A gearmotor drives a robot's track through two toothed discs, 2 mm thick, and this part carries them on the motor shaft. From the end of the motor's boss, the 6 mm shaft stands out 15.5 mm; its last 12 mm have a flat, 5.4 mm across. The discs are centred 16.5 and 38.5 mm from the boss and are joined by three posts that leave 14.5 mm free between them. The pair must slide on from the outer end, with the motor in place, and only with its teeth in line. Stall torque is 0.44 N m and the track's pull 21 N. The yearly need is 4,000, for indoor use.

The discs sit beyond the shaft's end, so this is a stepped extension, 11 mm across and 38.7 mm long, turned from C360 brass and nickel plated. It begins 0.5 mm off the boss. A 6 mm bore, 16 mm deep, takes 15 mm of shaft, and two M2.5 set screws, 5.5 and 11.5 mm from the end, both bear on the flat.

To pass from outside, the inner disc needs the larger seat. It sits on two flats, 9.5 mm across, milled on the body; the outer disc sits on an 8 mm spigot with flats 6.5 mm across. Both pairs of flats are parallel, so they clock the discs to each other.

The spigot is 1.7 mm long, less than the disc's 2 mm, so an M4 screw in the end, with a 9 mm washer, clamps the disc and not the spigot. The washer must not be left out: the disc's hole is 6.7 mm across its flats, so the screw's 7 mm head alone would catch it by only 0.15 mm at each. At 1.5 N m its friction carries about 1.2 N m, well over stall, and the flats' 0.2 mm of clearance doesn't rattle.

The part in build123d (millimetres):

```python
"""Coupling. Bored for the 6 mm D-shaft from z = 0, set screws on +x; two flats on its body drive the inner sprocket, two on its spigot the outer."""

from build123d import *

SHEET = 2
TRACK_Y = 114
ROW_Y = 11
SHAFT_D = 6
SPROCKET_POST_L = 2 * ROW_Y - SHEET
COUPLING_D, COUPLING_START, COUPLING_BORE_L = 11, 87, 16
COUPLING_L = TRACK_Y + SPROCKET_POST_L / 2 - COUPLING_START
COUPLING_AF, COUPLING_FLATS_L = 9.5, SPROCKET_POST_L + SHEET + 0.5  # they clock the inner disc to the outer
SPIGOT_D = 8
SPIGOT_AF = 6.5
SPIGOT_L = 1.7
END_THREAD = 8
GRUB_AT = [5.5, 11.5]
GRUB_D = 2.5
UP = (Align.CENTER, Align.CENTER, Align.MIN)
DOWN = (Align.CENTER, Align.CENTER, Align.MAX)

top = COUPLING_L + SPIGOT_L
with BuildPart() as coupling:
    Cylinder(COUPLING_D / 2, COUPLING_L, align=UP)
    Cylinder(SPIGOT_D / 2, top, align=UP)
    ends = coupling.edges().filter_by(GeomType.CIRCLE).group_by(Axis.Z)
    chamfer(ends[0] + ends[-1], 0.3)
    with Locations(*[(side * (SPIGOT_AF + SPIGOT_D) / 2, 0, COUPLING_L) for side in (-1, 1)]):
        Box(SPIGOT_D, SPIGOT_D, SPIGOT_L, align=UP, mode=Mode.SUBTRACT)
    with Locations(*[(side * (COUPLING_AF + COUPLING_D) / 2, 0, COUPLING_L) for side in (-1, 1)]):
        Box(COUPLING_D, COUPLING_D, COUPLING_FLATS_L, align=DOWN, mode=Mode.SUBTRACT)
    with BuildSketch(Plane.XZ):
        r = SHAFT_D / 2
        Polygon((0, 0), (r + 0.3, 0), (r, 0.3), (r, COUPLING_BORE_L), (r - 0.1, COUPLING_BORE_L),
                (r - 0.1, COUPLING_BORE_L + 0.6), (0, COUPLING_BORE_L + 2.3), align=None)
        Polygon((0, top), (0, top - END_THREAD - 3), (1.65, top - END_THREAD - 2), (1.65, top - END_THREAD),
                (2, top - END_THREAD), (2, top), align=None)
    revolve(axis=Axis.Z, mode=Mode.SUBTRACT)
    with BuildSketch(Plane.YZ):
        with Locations(*[(0, z) for z in GRUB_AT]):
            Circle(GRUB_D / 2)
    extrude(amount=COUPLING_D, mode=Mode.SUBTRACT)

result = coupling.part
```
